Front half of a costumed robot's torso: it gives the coat its shape and holds the loudspeaker. Thirty a year, white, indoors; it takes only knocks.

Datum: the upright axis and the table; front is -Y. The frame's front face lies at y = -16.25, with M3 threads at x = ±27, heights 285 and 383. Frame and bearings reach 33 forward, 92 sideways and 451 high. Below, a disc at 260 has a centring ring of radius 77.4, 3 high. A back shell meets the chest at y = 0. Shoulder hubs, 40 across, turn at height 425 with faces at x = ±98; the neck's hub, 40 across, turns on the axis. A spur in front of it sweeps out to radius 28. The neck's foot begins at 456. The speaker is 50 square, holes 42 apart, centred 342 up. The sash needs a round waist of radius 80 up to 328.

The torso changes from a round waist to broad, flat shoulders. That double curve suits nylon powder printing, which needs no mould; the shell is then sanded and painted. Its walls are 2 mm.

Flat cheeks at x = ±96.5 stay inside the hubs' faces, and 42 mm holes leave 1 mm round the hubs. The top ends at 454, below the neck's foot, and is cut back to radius 29 to let the spur pass.

The skin stands far from the frame, so four 11 mm towers reach in to it. Their screws seat 3 mm from the frame, and short M3 x 8 screws serve despite the depth. The speaker screws to a flat pad inside, behind five slots of 32 x 3 mm. The lower edge goes round the disc's ring with 0.6 mm of play, and each half stops 0.3 mm short of y = 0, which leaves 0.6 mm at the seam.

CAD program (build123d, mm):

```python
"""Chest shell."""

import math
from bisect import bisect
from functools import cache
from itertools import accumulate
from build123d import *

CLEAR = {2: 2.4, 2.5: 2.9, 3: 3.4}  # ISO 273 medium
PILOT = 2.3
SHEET = 2
PLATE = 3
WALL, PLAY = 2, 0.6  # printed walls, and the gap where a printed piece meets a cut, rolled or printed one
SERVO_W = 28.5
SERVO_SIDE = SERVO_W / 2
HORN_FACE = 19
HUB_T = 5
DECK_T = 4
DECK_Z = 236
WAIST_HOUSING_H = 30
WAIST_HOUSING_RISE = 9
WAIST_TAIL = 31
WAIST_HOUSING_Z = DECK_Z + DECK_T + WAIST_HOUSING_RISE - WAIST_HOUSING_H
WAIST_HUB_H = WAIST_TAIL + WAIST_HOUSING_H + 1 + HUB_T
WAIST_SERVO_Z = WAIST_HOUSING_Z - WAIST_TAIL - HORN_FACE
WAIST_PLATE_Z = WAIST_SERVO_Z + HORN_FACE + WAIST_HUB_H
SPINE_Z = WAIST_PLATE_Z + PLATE
DISC_TOP = SPINE_Z + WALL
SHOULDER_Z = 425
HUB_X = 98
TORSO_TOP = 454
SHELL_SCREWS = [(x, z) for x in (-27, 27) for z in (285, 383)]
SHELL_SIDE, SHELL_HUB_HOLE = HUB_X - 1.5, 42
ARM_LEAD, LEAD_HOLE, LEAD_THROAT = (33, SHOULDER_Z - 6), 11, 4  # y and z: the arm's leads leave behind the shoulder, where the arm never swings
NECK_LEAD = 30
SPEAKER_Z, SPEAKER_Y, SPEAKER_W, SPEAKER_SCREWS = 342, 66, 50, 42
WAIST_R = 80
TORSO_ROWS = [(DISC_TOP, WAIST_R, WAIST_R, 2, 0), (300, WAIST_R, WAIST_R, 2, 0), (335, WAIST_R, WAIST_R, 2, 0), (362, 90, 80, 2.3, 0), (388, 103, 78, 2.6, 0), (418, 106, 71, 2.9, 0),
              (439, 106, 56, 3, 0), (448, 104, 46, 3, 0), (TORSO_TOP, 100, 38, 3, 0)]
SPUR_R = (23, 28)
SPUR_GAP = 1
FOLDS = 11
LOW = (Align.CENTER, Align.CENTER, Align.MIN)


def grid(a, b):
    return [(x * a / 2, y * b / 2) for x in (-1, 1) for y in (-1, 1)]


def facing(origin, z, x=None):
    return Plane(origin, x_dir=x, z_dir=z).location


def eased(rows, count):
    """Rows at even steps along a smooth curve that is guided by the given ones."""
    for _ in range(3):
        rows = [rows[0], *(tuple(u + (v - u) * f for u, v in zip(a, b)) for a, b in zip(rows, rows[1:]) for f in (0.25, 0.75)), rows[-1]]
    run = [0, *accumulate(math.dist(a[:3], b[:3]) for a, b in zip(rows, rows[1:]))]
    spots = [(min(bisect(run, s := run[-1] * k / (count - 1)), len(run) - 1), s) for k in range(count)]
    return [tuple(u + (v - u) * (s - run[i - 1]) / (run[i] - run[i - 1]) for u, v in zip(rows[i - 1], rows[i])) for i, s in spots]


def ring_of(row, points=48, folds=FOLDS):
    """The points round one row; folds stand out from it, and fade at the front."""
    z, a, b, n, depth = row
    ring = []
    for k in range(points):
        t = 2 * math.pi * k / points
        c, s = math.sin(t), math.cos(t)
        full = (abs(c) ** n + abs(s) ** n) ** (-1 / n)
        fold = depth * (1 + math.cos(folds * t)) / 2 * (1 - max(-s, 0) ** 8)
        ring.append(Vector((a * full + fold) * c, (b * full + fold) * s, z))
    return ring


def lofted(rings, grow=0, ends=((0, 0, 1), (0, 0, 1))):
    """A smooth solid through closed rings of points, grown along its normals. ends: the normals of its two flat ends."""
    last, count = len(rings) - 1, len(rings[0])
    normals = [[(ring[(k + 1) % count] - ring[k - 1]).cross(rings[min(i + 1, last)][k] - rings[max(i - 1, 0)][k]).normalized() for k in range(count)] for i, ring in enumerate(rings)]
    middle = sum(rings[last], Vector()) / count
    outward = math.copysign(grow, grow * sum(n.dot(p - middle) for n, p in zip(normals[last], rings[last])))
    for i, end in zip((0, last), map(Vector, ends)):
        normals[i] = [flat / flat.length**2 for flat in (n - end * n.dot(end) for n in normals[i])]
    grown = [[p + n * outward for p, n in zip(ring, ways)] for ring, ways in zip(rings, normals)]
    if ends[0] == ends[1]:
        return Solid.make_loft([Wire([Edge.make_spline(ring, periodic=True, parameters=list(range(count + 1)))]) for ring in grown])
    threads = [Wire([Edge.make_spline(list(line), parameters=list(range(last + 1)))]) for line in zip(*grown)]  # rings that fan out are lofted round, from the seam to the seam
    side = Shell.make_loft(threads[count // 2:] + threads[:count // 2 + 1]).face()
    return Solid(Shell([side, *(Face(Wire([rim])) for rim in side.edges() if rim.is_closed)]))


def span(x, y, z):
    """The box between two values on each axis."""
    return Solid.make_box(*(abs(b - a) for a, b in (x, y, z)), Plane((min(x), min(y), min(z))))


@cache
def torso_form(grow):
    return lofted([ring_of(row, 32) for row in eased(TORSO_ROWS, 24)], grow)


way = -1

web = SERVO_SIDE + SHEET
with BuildPart() as towers:
    with Locations(*[facing((x, way * web, z), (0, way, 0)) for x, z in SHELL_SCREWS]):
        Cylinder(5.5, WAIST_R, align=LOW)
    if way < 0:
        with BuildSketch(Plane.XZ.offset(SPEAKER_Y)):
            with Locations((0, SPEAKER_Z)):
                RectangleRounded(SPEAKER_W + 2, SPEAKER_W + 2, 5)
                Circle(SPEAKER_W / 2 - 3, mode=Mode.SUBTRACT)
        extrude(amount=WAIST_R - SPEAKER_Y)
with BuildPart() as shell:
    add(torso_form(0) & span((-SHELL_SIDE, SHELL_SIDE), (PLAY / 2 * way, 100 * way), (DISC_TOP + PLAY, TORSO_TOP + 1)))
    add((torso_form(-WALL) & span((WALL - SHELL_SIDE, SHELL_SIDE - WALL), (-100, 100), (0, TORSO_TOP - WALL))) - towers.part, mode=Mode.SUBTRACT)
    with Locations(*[facing((x, way * (web + WAIST_R), z), (0, way, 0)) for x, z in SHELL_SCREWS]):
        CounterBoreHole(CLEAR[3] / 2, 3.8, WAIST_R - 3, WAIST_R)
    with Locations((0, 0, TORSO_TOP), *[facing((s * SHELL_SIDE, 0, SHOULDER_Z), (s, 0, 0)) for s in (-1, 1)]):
        Hole(SHELL_HUB_HOLE / 2, WALL + 0.5)
    if way > 0:  # only for the back shell, not for this part: open notches, so that it goes on and comes off with the leads in place
        with BuildSketch(Plane.XY.offset(TORSO_TOP)):
            with Locations((0, NECK_LEAD)):
                Circle(LEAD_HOLE / 2)
                Rectangle(LEAD_THROAT, NECK_LEAD, align=(Align.CENTER, Align.MAX))
        extrude(amount=-WALL - 0.5, mode=Mode.SUBTRACT)
        for s in (-1, 1):
            with BuildSketch(Plane.YZ.offset(s * SHELL_SIDE)):
                with Locations(ARM_LEAD):
                    Circle(LEAD_HOLE / 2)
                    Rectangle(ARM_LEAD[0] / 2, LEAD_THROAT, align=(Align.MAX, Align.CENTER))
            extrude(amount=-s * (WALL + 0.5), mode=Mode.SUBTRACT)
    else:
        with Locations((0, 0, TORSO_TOP)):  # the way of the neck's spur
            Hole(SPUR_R[1] + SPUR_GAP, WALL + 0.5)
        with BuildSketch(Plane.XZ.offset(SPEAKER_Y)):
            with Locations((0, SPEAKER_Z)), GridLocations(1, 6, 1, 5):
                SlotOverall(32, 3)
        extrude(amount=WAIST_R, mode=Mode.SUBTRACT)
        with Locations(*[facing((x, -SPEAKER_Y, SPEAKER_Z + z), (0, 1, 0)) for x, z in grid(SPEAKER_SCREWS, SPEAKER_SCREWS)]):
            Hole(PILOT / 2, 8.5)

result = shell.part
```
